- Holds a small infrared sensor board upright at the front edge of a robot's deck, one at the left and one at the right.
- Board: 14 mm wide, 1.6 mm thick, with a 2.2 mm fixing hole 7 mm below its top end. It hangs down past the deck.
- Datum: that hole, at the board's back face. It must lie 2.8 mm above the deck's top.
- The deck is 3 mm thick and has one 3.4 mm hole, 11.5 mm toward the robot's middle and 8 mm behind the back face. The right side mirrors the left.
- The board must not turn about its hole when three plugs are pushed on from above, about 10 N.
- Dry, sandy table. 40 a year.

With a single fixing hole, the board needs something else to stop it turning. The block has two cheeks that embrace its edges, with 0.25 mm clearance each side, over a height of 5.6 mm. One 2 mm tapping screw then holds it against the back face, in a 1.6 mm pilot hole 8 mm deep.

An ear with a 3.4 mm hole reaches back to the deck's hole.

The pilot lies at mid-height, 2.8 mm from either face, and the outline is the same above and below. Turned over, the same piece serves the other side, so there is one part to print and stock.

It is PETG, printed flat. The outline needs no support, and the thin cheeks have their layers running along them. PETG gives a little where PLA might crack as the screw cuts its thread.

The model, in OpenSCAD:

```openscad
// Sensor block. Holds a line sensor between two cheeks.

$fn = 96;

M3_CLEAR = 3.4;
PILOT_2 = 1.6;
PCB_T = 1.6;
SENSOR_W = 14;
SENSOR_BLOCK_H = 5.6;
SENSOR_BLOCK_L = 8;
SENSOR_FOOT = [-11.5, 8];
eps = 0.01;

// Slot centred on center, with one end's arc centred on point
module slot_center_point(center, point, height) {
    hull()
        for (p = [point, 2 * center - point])
            translate(p)
                circle(d = height);
}

module seat_profile() {
    difference() {
        union() {
            translate([-(SENSOR_W + 3.2) / 2, -PCB_T])
                square([SENSOR_W + 3.2, SENSOR_BLOCK_L + PCB_T]);
            slot_center_point(SENSOR_FOOT + [2.5, -1.5], SENSOR_FOOT, 8);
        }
        translate([-(SENSOR_W + 0.5) / 2, -PCB_T - eps])
            square([SENSOR_W + 0.5, PCB_T + eps]);
        translate(SENSOR_FOOT)
            circle(d = M3_CLEAR);
    }
}

module seat() {
    difference() {
        linear_extrude(height = SENSOR_BLOCK_H, center = true)
            seat_profile();
        translate([0, -eps, 0])
            rotate([-90, 0, 0])
                cylinder(d = PILOT_2, h = SENSOR_BLOCK_L + 2 * eps);
    }
}

seat();
```
